We need the top plate of a shopping robot: it closes the body round the basket and holds the control panel. It slopes up 16° to the front. Datum: middle of the top surface, y up the slope.
- A flush light ring surrounds it: 400 x 716 outside, 17 wide, 6 thick, outer corners R67. Below the ring, the shell is 395 wide inside and 683 long, measured level, with plumb walls and corners R63.5. The ring's LED lead drops at (28, -348).
- The basket moves plumb through it: 352 wide, corners R45, walls 212 behind and 319 ahead, measured level. A 5 mm brush seals the gap.
- Flush glass, 354 x 104 x 3 on 1 mm tape, centred at y -283; rear corners R44, front R4. Under it hang a display, 200 x 74 at (15, -283), and readers, 24 x 16 at (±150, -246).
- A 22 mm control at (-134, -294), pushed with 30 N.
- Mounts 15 wide hang under the long edges.

Rain and spills reach it. 50 a year.

The plate carries glass, control and light ring, and must leave the basket an even gap. I rout it from 12 mm ABS sheet, which needs no tool for 50 a year.

A 6 mm step takes the light ring: the raised part is 365.4 wide, 0.3 clear of the ring on each side. The lower part is 394 wide, 0.5 clear of the shell on each side. The 361 opening leaves 4.5 beside the basket, and a 16.5 flange below for the mounts.

The opening's rear edge is cut plumb on a wedge, 5 from the basket. Cut square to the slope, it would lean 12 × sin 16° = 3.3 mm and use up most of that gap.

The front edge is cut plumb on the wedge too, 324 ahead of the datum, measured level, and so also 5 from the basket, with corners R50 as at the rear. Cut square to the slope, it would lean away from the basket: a gap of 5 mm at the top would grow to 8.3 at the bottom, not even with the rest. At the underside the plumb cut lies (324 - 3.3) / cos 16° = 333.6 up the slope, so the square opening, routed first, ends at 331, with corners R54, to leave stock for it.

The glass bed is 4 deep, for glass and tape, with 1 mm of room all round; 8 mm of plate stay under it. Windows 4 larger than display and readers let these hang through. The control gets a 22.3 hole, and the LED lead a 4 mm one.

The model, in CadQuery:

```python
"""Deck."""

import math
import cadquery as cq

WIDTH, LENGTH, CORNER = 400, 688, 66
REAR_HEIGHT, SLOPE = 835, 16
SHELL = 2.5
SHELL_PLAY = 0.5
RIM_WIDTH = 17
RIM_THICK = 6
RIM_PLAY = 0.3
DECK_THICK, DECK_OPENING, DECK_OPENING_Y = 12, (361, 554.5, 54), 53.75
PLUMB_EDGES_Y = (-217, 324)  # rear and front, measured level, each 5 from the basket
PLUMB_EDGE_R = 50
GLASS, GLASS_Y = (354, 104, 3), -283
GLASS_TAPE = 1
DISPLAY, DISPLAY_AT = (200, 74, 6), (15, -283)
READER, READERS_AT = (24, 16, 12), [(-150, -246), (150, -246)]
KNOB_AT = (-134, -294)
PANEL_HOLE = 22.3
MILL_R = 4.5
TILT = math.radians(SLOPE)
TOP = cq.Plane(
    origin=(0, 0, REAR_HEIGHT + LENGTH / 2 * math.tan(TILT)),
    xDir=(1, 0, 0),
    normal=(0, -math.sin(TILT), math.cos(TILT)),
)
TOP_LENGTH = round(LENGTH / math.cos(TILT))
INSIDE_X = WIDTH / 2 - SHELL - SHELL_PLAY


def rounded(w, h, r, z0, z1, x=0, y=0):
    return (
        cq.Workplane("XY", origin=(x, y, z0))
        .box(w, h, z1 - z0, centered=(True, True, False))
        .edges("|Z")
        .fillet(r)
    )


def glass_pocket(play=0):
    depth = GLASS[2] + GLASS_TAPE
    return (
        cq.Workplane("XY", origin=(0, GLASS_Y, -depth))
        .box(GLASS[0] + 2 * play, GLASS[1] + 2 * play, depth, centered=(True, True, False))
        .edges("|Z and <Y")
        .fillet(CORNER - RIM_WIDTH - 5 + play)
        .edges("|Z and >Y")
        .fillet(4 + play)
    )


def deck_windows():
    return [rounded(DISPLAY[0] + 4, DISPLAY[1] + 4, MILL_R, -DECK_THICK, 0, *DISPLAY_AT)] + [
        rounded(READER[0] + 4, READER[1] + 4, MILL_R, -DECK_THICK, 0, *at) for at in READERS_AT
    ]


DECK_LEAD_HOLE, DECK_LEAD_D = (28, 10 - TOP_LENGTH / 2), 4


def deck_opening():
    """Cut square to the plate; both its ends keep stock for the plumb cut."""
    return rounded(*DECK_OPENING, -DECK_THICK, 0, y=DECK_OPENING_Y)


def plumb_prism():
    """An upright prism through the deck, in the deck's coordinates."""
    rear, front = PLUMB_EDGES_Y
    prism = rounded(DECK_OPENING[0], front - rear, PLUMB_EDGE_R, 0, 1200, y=(rear + front) / 2)
    return cq.Workplane(obj=prism.val().moved(cq.Location(TOP).inverse))


deck = rounded(2 * INSIDE_X, TOP_LENGTH - 8, CORNER, -DECK_THICK, -RIM_THICK, y=-2.5)
inset = RIM_WIDTH + RIM_PLAY
deck = deck.union(rounded(WIDTH - 2 * inset, TOP_LENGTH - 2 * inset, CORNER + 1 - inset, -RIM_THICK, 0))
for window in [deck_opening(), *deck_windows()]:
    deck = deck.cut(window)
deck = deck.cut(plumb_prism())
deck = deck.cut(glass_pocket(1))
deck = deck.cut(cq.Workplane("XY").moveTo(*KNOB_AT).circle(PANEL_HOLE / 2).extrude(-DECK_THICK))
deck = deck.cut(
    cq.Workplane("XY", origin=(0, 0, -RIM_THICK))
    .moveTo(*DECK_LEAD_HOLE)
    .circle(DECK_LEAD_D / 2)
    .extrude(RIM_THICK - DECK_THICK)
)  # for the strip's lead

result = deck
```
